This is the lower link of a 140 kg palletizing robot; it joins the shoulder to the elbow, whose parallel axes are 1,350 mm apart. Measured to the right of the robot's centre plane, the shoulder reducer's flange seats 50 mm out (pilot Ø350, 35 mm long; 32 M12 screws on Ø375 reaching 20 mm in) and the elbow reducer's 75 mm out (pilot Ø272, 22 mm long; 32 M10 on Ø294 reaching 18 mm in), both put in from the left, with oil and a pinion reaching 63 and 50 mm past those seats. A counterbalance eye, 46 mm wide and centred 200 mm out, pulls with up to 115 kN on a Ø35 pin 197 mm behind the shoulder axis and 8 mm toward the elbow; the drives peak at 13,100 and 9,250 N m, a Ø34 cable bundle must pass from end to end under cover, and 800 are needed a year for hosed-down halls. The link also carries the buffer of the shoulder's rear stop, on an M8 screw 229 mm from the shoulder axis toward the elbow and 20 mm out; a lug between the elbow's two stops; an M12 x 1 zeroing cartridge 253 mm from the shoulder axis and another 186 mm from the elbow axis; and M8 and M10 threads for cable brackets and accessories.

The link has to be stiff, hold oil at both ends and hide a cable bundle, so I make it a closed hollow box. At 800 a year that is a cored sand casting, and ductile iron takes the threads directly: 23 mm deep for M12 and 21 mm for M10.

The wall is 11 mm. Taking the neck as a box about 200 mm square, its section modulus is 497,000 mm³, so the shoulder's peak torque gives 26 MPa. The counterbalance bends the link too: 115 kN on its 197 mm lever is 22,700 N m. Even if both bent the neck the same way at once, it would see 72 MPa, and ductile iron yields at about 250 MPa. Stiffness and casting set the wall, not strength.

Both reducer seats face left, so one clamping bores both and keeps their axes parallel. Behind each seat a closed chamber holds the oil and clears the pinion by 5 mm or more. The box is open at the foot and breaks into a dish at the elbow, which gives the cables their way through.

The lever for the counterbalance is a fork with a 54 mm gap. The pin sits 27 mm deep in the inner cheek, so half of 115 kN presses on its bore with 61 MPa.

The model, in CadQuery:

```python
"""Link arm.

The origin is on the shoulder axis (A2), in the robot's centre plane. X runs to the elbow axis (A3), Y to the left and Z, called UP here, to the rear.
"""

import math
import cadquery as cq

LINK_LENGTH = 1350
STOCK = 3  # on cast faces that are machined
LEAD_IN = 0.8
PITCH = {3: 0.5, 4: 0.7, 5: 0.8, 6: 1, 8: 1.25, 10: 1.5, 12: 1.75, 16: 2, 20: 2.5, 24: 3}
FRONT = (1, 0, 0)
LEFT = (0, 1, 0)
RIGHT = (0, -1, 0)
UP = (0, 0, 1)


def even_angles(count, first=0.0):
    return [first + k * 360 / count for k in range(count)]


class Ring:
    def __init__(self, size, length, r, angles):
        self.size, self.length, self.r, self.angles = size, length, r, angles


class Unit:
    def __init__(self, body, rim, flange, case_screws):
        self.body, self.rim, self.flange, self.case_screws = body, rim, flange, case_screws


UNITS = {
    "A2": Unit(175, 201, (35, 65), Ring(12, 50, 187.5, even_angles(32))),
    "A3": Unit(136, 160, (43, 70), Ring(10, 45, 147, even_angles(32))),
}
A2_FACE = 15
A3_FACE = -5
ZERO_R = {"A2": 253, "A3": 186}
GAUGE_STEM = 36
LEVER_X, LEVER_Z = 8, 197  # on the link arm
BALANCER_Y = -200
ROD_PIN_D = 35
FORK_GAP = 54


def polar(r, angle):
    return r * math.cos(math.radians(angle)), r * math.sin(math.radians(angle))


def side(y):
    """The workplane of a side view (X, Z) at y; its normal points to the right."""
    return cq.Workplane("XZ", origin=(0, y, 0))


def ring_y(r, angles, y, x=0, z=0):
    """Points on a circle about an axis along Y."""
    return [(x + u, y, z + v) for u, v in (polar(r, a) for a in angles)]


def belt(workplane, circles):
    """Draws a belt laid anticlockwise round circles (u, v, r); r < 0 is a hollow, r = 0 or none a sharp corner."""
    circles = [(c[0], c[1], c[2] if len(c) > 2 else 0) for c in circles]
    pairs = zip(circles, circles[1:] + circles[:1])
    normals = [math.degrees(math.atan2(b[1] - a[1], b[0] - a[0]) - math.acos((a[2] - b[2]) / math.dist(a[:2], b[:2]))) for a, b in pairs]

    def on_circle(k, angle):
        u, v, r = circles[k]
        du, dv = polar(r, angle)
        return u + du, v + dv

    outline = workplane.moveTo(*on_circle(0, normals[-1]))
    for k, (_, _, r) in enumerate(circles):
        came, goes = normals[k - 1], normals[k]
        if r:
            sweep = (goes - came) % 360 - (360 if r < 0 else 0)
            outline = outline.threePointArc(on_circle(k, came + sweep / 2), on_circle(k, came + sweep))
        outline = outline.lineTo(*on_circle((k + 1) % len(circles), goes))
    return outline.close()


def corners(points):
    """The belt circles of a polygon whose corners (u, v, r) are rounded."""
    flat = [cq.Vector(p[0], p[1]) for p in points]
    if sum(a.cross(b).z for a, b in zip(flat, flat[1:] + flat[:1])) < 0:
        return corners(points[::-1])
    circles = []
    for k, p in enumerate(points):
        r = p[2] if len(p) > 2 else 0
        back, on = (flat[k - 1] - flat[k]).normalized(), (flat[(k + 1) % len(flat)] - flat[k]).normalized()
        centre = flat[k] + (back + on) * (r / abs(back.cross(on).z)) if r else flat[k]
        circles.append((centre.x, centre.y, math.copysign(r, on.cross(back).z)))
    return circles


def lozenge(length, width, turn=0):
    """The pointed outline of a cast accessory boss."""
    a, b = length / 2, width / 2
    c, s = polar(1, turn)
    return corners([(u * c - v * s, u * s + v * c, 5) for u, v in ((a, 0), (a - b, b), (b - a, b), (-a, 0), (b - a, -b), (a - b, -b))])


def sector(r0, r1, a0, a1, u=0, ramp=(0, 0), r=4):
    """A lug on a round body from a0 to a1; ramp lengthens its root at either end."""
    steps = max(round((a1 - a0) / 12), 1)
    rim = [(*polar(r1, a0 + (a1 - a0) * k / steps), r if k in (0, steps) else 0.7 * r1) for k in range(steps + 1)]
    return corners([(u + p[0], *p[1:]) for p in (polar(r0, a0 - ramp[0]), *rim, polar(r0, a1 + ramp[1]))])


def across(circles, y0, y1):
    """A side-view outline as a solid from y0 to y1."""
    return belt(side(y1), circles).extrude(y1 - y0)


def spun(profile, at, way):
    """A profile of (r, z) or (r, z, corner radius) as a solid round the axis that runs from at along way."""
    plane = cq.Plane(at, FRONT, cq.Vector(*FRONT).cross(cq.Vector(*way)))
    return belt(cq.Workplane(plane), corners(profile)).revolve(360, (0, 0, 0), (0, 1, 0))


def pad_top(spot):
    """The workplane of a rough pad's top, over its machined face at spot; its normal points into the wall."""
    x, y, z = spot
    return cq.Workplane(cq.Plane((x, y - STOCK, z), FRONT, LEFT))


def together(parts):
    return cq.Workplane().newObject([part.val() for part in parts])


def spaced(rows, count=14):
    """Rows at even steps, on curves that pass through the given ones and never overshoot them."""
    steps = [b[0] - a[0] for a, b in zip(rows, rows[1:])]
    rates = [[(v - u) / h for u, v in zip(a, b)] for a, b, h in zip(rows, rows[1:], steps)]
    slopes = [rates[0], *([2 * p * q / (p + q) if p * q > 0 else 0 for p, q in zip(a, b)] for a, b in zip(rates, rates[1:])), rates[-1]]
    out = []
    for i in range(count):
        x = rows[0][0] + i * sum(steps) / (count - 1)
        k = min(sum(r[0] <= x for r in rows) - 1, len(steps) - 1)
        t, h = (x - rows[k][0]) / steps[k], steps[k]
        out.append([(1 + 2 * t) * (1 - t) ** 2 * a + t * (1 - t) ** 2 * h * p + t * t * (3 - 2 * t) * b + t * t * (t - 1) * h * q
                    for a, b, p, q in zip(rows[k], rows[k + 1], slopes[k], slopes[k + 1])])
    return out


def lofted(rows, section, count=14):
    """A smooth solid along X. section(*row[1:]) gives the corners (y, z, blend) of each cross-section."""
    wires = []
    for x, *sizes in spaced(rows, count):
        points = section(*sizes)
        flat = [cq.Vector(p[0], p[1]) for p in points]
        ends = [[c + (n - c) * min(p[2] / (n - c).Length, 0.46) for n in (flat[k - 1], flat[(k + 1) % len(flat)])] for k, (c, p) in enumerate(zip(flat, points))]
        outline = cq.Workplane("YZ", origin=(x, 0, 0)).moveTo(ends[0][0].x, ends[0][0].y)
        for k, (c, (start, end)) in enumerate(zip(flat, ends)):
            if points[k][2]:
                outline = outline.bezier([(p.x, p.y) for p in (start, c, end)])
            following = ends[(k + 1) % len(flat)][0]
            outline = outline.lineTo(following.x, following.y)
        wires.append(outline.close().val())
    return cq.Solid.makeLoft(wires)


def rim_edges(body):
    """The edges at which a sculpted flank meets the side-view outline."""
    def is_flank(face):
        return all(abs(face.normalAt(e.positionAt(0.5)).y) > 0.45 for e in face.Edges())
    flanks, walls = [], []
    for face in body.faces().vals():
        (flanks if is_flank(face) else walls).extend(face.Edges())
    return body.newObject([e for e in flanks if any(e.isSame(w) for w in walls)])


class Seat:
    """A round face at `at`, free for `clear` above it; fit: H7 with a lead-in."""

    def __init__(self, at, way, d, clear, fit=False):
        self.at, self.way, self.d, self.clear, self.fit = at, way, d, clear, fit


class Drilled:
    def __init__(self, spots, way, d, depth):
        self.spots, self.way, self.d, self.depth = spots, way, d, depth


class Tapped:
    def __init__(self, spots, way, d, depth, pitch=None):
        self.spots, self.way, self.d, self.depth, self.pitch = spots, way, d, depth, pitch


def pitch_of(hole):
    return hole.pitch or PITCH[hole.d]


def core_hole(hole):
    """Diameter and depth of the drill under a thread."""
    d = hole.d - pitch_of(hole)
    return round(d, 1) if d < 13 else round(2 * d) / 2, hole.depth + 2.5 * pitch_of(hole)


def cutters(feature):
    """The metal that a feature takes away."""
    r = feature.d / 2
    if isinstance(feature, Seat):
        h = feature.clear
        mouth = [(r, h - LEAD_IN), (r + LEAD_IN, h), (r + LEAD_IN, h + 0.5), (0, h + 0.5)] if feature.fit else [(r, h), (0, h)]
        return [spun([(0, 0), (r, 0), *mouth], feature.at, feature.way)]
    depth = feature.depth
    if isinstance(feature, Tapped):
        d, deep = core_hole(feature)
        floor = [(r, -depth), (d / 2, -depth), (d / 2, -deep), (0, -deep - d / 2 * math.tan(math.radians(20)))]
    else:
        floor = [(r, -depth), (0, -depth - r * math.tan(math.radians(20)))]
    return [spun([(0, 0.5), (r, 0.5), *floor], spot, feature.way) for spot in feature.spots]


def machine(body, features):
    """Cuts the features out of the body: faces and seats first, then the holes."""
    for kinds in (Seat, (Drilled, Tapped)):
        body = body.cut(together(tool for f in features if isinstance(f, kinds) for tool in cutters(f)))
    return body


def shifted(at, way, distance):
    return tuple(a + w * distance for a, w in zip(at, way))


def spot_face(at, way, d):
    return Seat(at, way, d, STOCK + 1)


def tapped_pad(spots, way, d, size, depth, pitch=None):
    """A cast pad, faced and tapped."""
    middle = tuple(sum(c) / len(spots) for c in zip(*spots))
    return [spot_face(middle, way, d), Tapped(spots, way, size, depth, pitch)]


def gauge_seat(spot, way):
    """A zeroing cartridge reaches through its lug."""
    return [*tapped_pad([spot], way, 26, 12, 14, 1), Drilled([spot], way, 9, GAUGE_STEM - 4)]


def case_seat(axis, at, way, spots, floor, clear=STOCK + 1):
    """Face, pilot bore and screw ring that take a gear unit's case; the pilot is bored floor deep."""
    u = UNITS[axis]
    screws = u.case_screws
    return [Seat(at, way, 2 * u.rim + 4, clear), Seat(shifted(at, way, -floor), way, 2 * u.body, floor, True),
            Tapped(spots, way, screws.size, screws.length - (u.flange[1] - u.flange[0]) + 3)]


A2_GAUGE = ring_y(ZERO_R["A2"], [73], -120)[0]  # on the link arm
LINK_WALL = 11
LINK_FOOT_Y, LINK_HEAD_Y = A2_FACE - UNITS["A2"].flange[1], A3_FACE - UNITS["A3"].flange[1]
LINK_SIDES = [(-20, -203, -126, 144, 144), (-400, -188, -90, 108, 114)]
LINK_ROWS = [(-70, -60, 30, -300, 18, 5), (180, -70, 30, -332, 18, 14), (420, -112, 33, -351, 19, 20), (700, -134, 34, -357, 20, 20), (950, -134, 36, -341, 19, 19),
             (1100, -116, 34, -316, 15, 15), (1250, -88, 14, -274, 8, 8), (1380, -84, 6, -240, 5, 5), (1530, -84, 6, -200, 5, 5)]
GROOVE = [(195, 7), (300, 14), (700, 14), (1060, 11)]  # x and depth under the outer ridge
LEVER_HOLLOW = [(86, 152, 20), (50, 110, 8), (170, 110, 8)]
DISH, DISH_FLOOR = [(LINK_LENGTH + 4, 0, 118), (1214, 0, 24)], -146
LINK_PADS = [(178, -338, -28), (1074, -327, 0)]
LINK_BOSSES = [(707, -354, 76), (707, -354, -80), (557, -354, 76), (557, -354, -90)]
ROD_PLATE_Y, ROD_BORE_DEPTH = -272, 128
ROD_PLATE = (31, 40, -50)  # radius, length, direction
ROD_PLATE_HOLES = (36, 56)
A3_GAUGE = ring_y(ZERO_R["A3"], [-59], -104, LINK_LENGTH)[0]
A2_BUFFER = (229, -20, 0)
DISH_SCREWS = [(1276, DISH_FLOOR - 10, z) for z in (-34, 34)]
FOOT_CLAMP_SCREWS = [(x, -146, -90) for x in (-100, -68)]
LINK_PLUGS = [(-110, -142, 20), (1306, DISH_FLOOR - 8, -66)]  # the link is turned to bring each plug to the bottom, or to the oil level


def link_outline(foot, front, rear, lever_root, wall):
    front_neck, rear_neck = (1040, front - 500, -500 - wall), (1060, rear + 600, -600 - wall)
    if wall:
        return [(-60, foot + wall - 2), front_neck, (1300, -134), (1300, 139), rear_neck, (-60, lever_root - wall)]
    return [(-20, foot + 16, 16), front_neck, (LINK_LENGTH, 0, 158), rear_neck, (200, lever_root + 90, -90), (LEVER_X, LEVER_Z, 51)]


def along_rod_plate(distance):
    u, v = polar(distance, ROD_PLATE[2])
    return LEVER_X + u, ROD_PLATE_Y, LEVER_Z + v


def link_body(wall=0):
    def section(inner, fall, outer, front, rear):
        a, b = inner - wall, outer + wall
        return [(a - 2.1 * fall, -210, 0), (a, 0, 5), (a - 2.6 * fall, 260, 0), (b + 2.6 * rear, 260, 0), (b, 0, 5), (b + 2.1 * front, -210, 0)]
    sides = [belt(side(y), link_outline(*sizes, wall)).val() for y, *sizes in LINK_SIDES]
    body = cq.Workplane(obj=cq.Solid.makeLoft(sides, True)).intersect(cq.Workplane(obj=lofted(LINK_ROWS, section)))
    return body if wall else rim_edges(body).fillet(11)


def groove_section(y):
    return [(y, 0, 0), (y - 18, 70, 0), (y - 18, -70, 0)]


def link_casting():
    a2, a3 = UNITS["A2"], UNITS["A3"]
    foot, head = (0, LINK_FOOT_Y + STOCK, 0), (LINK_LENGTH, LINK_HEAD_Y + STOCK, 0)
    hubs = together([
        spun([(0, 0), (a2.rim, 0), (a2.rim, 90, 34), (0, 90)], foot, RIGHT),
        spun([(0, 0), (a3.rim, 0), (a3.rim, 30), (150, 36), (142, 82, 8), (0, 82)], head, RIGHT),
    ])
    ridge = {x: outer for x, _, _, outer, _, _ in spaced(LINK_ROWS, 321)}
    depths = spaced(GROOVE, 174)
    groove = [(x, ridge[x] + depths[(x - 195) // 5][1]) for x in (195, 250, 300, 420, 560, 700, 830, 950, 1060)]
    groove_wall = [(x + way * 20, y + LINK_WALL + 1) for (x, y), way in zip(groove, (-1, *[0] * (len(groove) - 2), 1))]

    room = (
        link_body(LINK_WALL)
        .union(across(LEVER_HOLLOW, -262, -130))
        .cut(cq.Workplane(obj=lofted(groove_wall, groove_section, 8)))
        .cut(hubs)
    )

    pads = [belt(pad_top(spot), corners([(-20, -68, 12), (20, -68, 12), (20, 68, 12), (-20, 68, 12)])).extrude(32 + STOCK, taper=-6) for spot in LINK_PADS]
    bosses = [belt(pad_top((x, y, z)), lozenge(44, 28, math.copysign(55, z * (x - 630)))).extrude(22 + STOCK, taper=-10) for x, y, z in LINK_BOSSES]
    foot_lugs = [
        across(corners([polar(190, -40), (*polar(250, -14), 70), (252, 0, 4), (190, 0)]), -82, LINK_FOOT_Y - 1),
        across(corners([polar(209, -30), (*polar(249, -14), 70), (251, 0, 4), (207, 0), (*polar(214, -15), 150)]), LINK_FOOT_Y - 2, 3),
        *(across(sector(190, 226, a - 1, a + 1, ramp=(7, 3), r=3), -95, LINK_FOOT_Y - 2) for a in (-74, -142)),
        across([(*A2_GAUGE[::2], 23), (*polar(176, 86), 8), (*polar(176, 58), 8)], A2_GAUGE[1] - STOCK, -92),
    ]
    head_lugs = [
        across(sector(150, 191, 185, 215, LINK_LENGTH, r=8), -110, LINK_HEAD_Y - 1),
        across(sector(158, 190, 186, 214, LINK_LENGTH, r=7), LINK_HEAD_Y - 2, -16)
        .cut(cq.Workplane("XZ", origin=(LINK_LENGTH, 0, 0)).circle(166).extrude(100)),
        across([(*A3_GAUGE[::2], 18), *((LINK_LENGTH + u, v, 6) for u, v in (polar(146, -36), polar(146, -66)))], A3_GAUGE[1] - STOCK, LINK_HEAD_Y - 3),
    ]
    inner_pads = [pad_top(spot).circle(r).extrude(12 + STOCK, taper=-10) for r, spots in ((11, DISH_SCREWS + FOOT_CLAMP_SCREWS), (15, LINK_PLUGS)) for spot in spots]
    gear_rooms = [
        spun([(0, -5), (a2.body - STOCK, -5), (a2.body - STOCK, 48), (158, 54), (152, 72, 6), (0, 72)], foot, RIGHT),
        spun([(0, -5), (a3.body - STOCK, -5), (a3.body - STOCK, 30), (120, 34), (120, 58, 6), (0, 58)], head, RIGHT),
    ]
    rod_bore_end = ROD_PLATE_Y + ROD_BORE_DEPTH - STOCK

    return (
        link_body()
        .cut(cq.Workplane(obj=lofted(groove, groove_section, 8)))
        .union(hubs)
        .union(together(pads))
        .union(together(bosses))
        .union(together(foot_lugs))
        .union(together(head_lugs))
        .cut(room)
        .cut(across(DISH, -330, DISH_FLOOR - STOCK))
        .union(together(inner_pads))
        .cut(together(gear_rooms))
        .cut(across([(LEVER_X, LEVER_Z, 52), (110, 250, 10), (-80, 280, 10), (-80, 130, 10)], BALANCER_Y - FORK_GAP / 2, BALANCER_Y + FORK_GAP / 2))
        .cut(across([(*along_rod_plate(s)[::2], ROD_PLATE[0] + 5) for s in (0, ROD_PLATE[1])], -330, ROD_PLATE_Y - STOCK))
        .cut(cq.Workplane("XZ", origin=(LEVER_X, rod_bore_end, LEVER_Z)).circle(ROD_PIN_D / 2 - STOCK).extrude(rod_bore_end + 330))
    )


def link_features():
    a2, a3 = UNITS["A2"].case_screws, UNITS["A3"].case_screws
    return [
        *case_seat("A2", (0, LINK_FOOT_Y, 0), LEFT, ring_y(a2.r, a2.angles, LINK_FOOT_Y), 37),
        *case_seat("A3", (LINK_LENGTH, LINK_HEAD_Y, 0), LEFT, ring_y(a3.r, a3.angles, LINK_HEAD_Y, LINK_LENGTH), 24),
        *(f for x, y, z in LINK_PADS for f in tapped_pad([(x, y, z - 15), (x, y, z + 15)], RIGHT, 150, 8, 12)),
        *(f for spot in LINK_BOSSES for f in tapped_pad([spot], RIGHT, 50, 10, 14)),
        *(spot_face(along_rod_plate(ROD_PLATE[1] * t), RIGHT, 2 * ROD_PLATE[0] + 6) for t in (0, 0.5, 1)),
        Tapped([along_rod_plate(s) for s in ROD_PLATE_HOLES], RIGHT, 6, 13),
        Seat((LEVER_X, ROD_PLATE_Y + ROD_BORE_DEPTH, LEVER_Z), RIGHT, ROD_PIN_D, ROD_BORE_DEPTH, True),
        *(f for spot in DISH_SCREWS for f in tapped_pad([spot], RIGHT, 28, 8, 14)),
        *(f for spot in FOOT_CLAMP_SCREWS for f in tapped_pad([spot], RIGHT, 30, 8, 14)),
        *(f for spot in LINK_PLUGS for f in tapped_pad([spot], RIGHT, 36, 16, 32, 1.5)),
        *(f for spot in (A2_GAUGE, A3_GAUGE) for f in gauge_seat(spot, RIGHT)),
        Tapped([A2_BUFFER], UP, 8, 16),
    ]


result = machine(link_casting(), link_features())
```
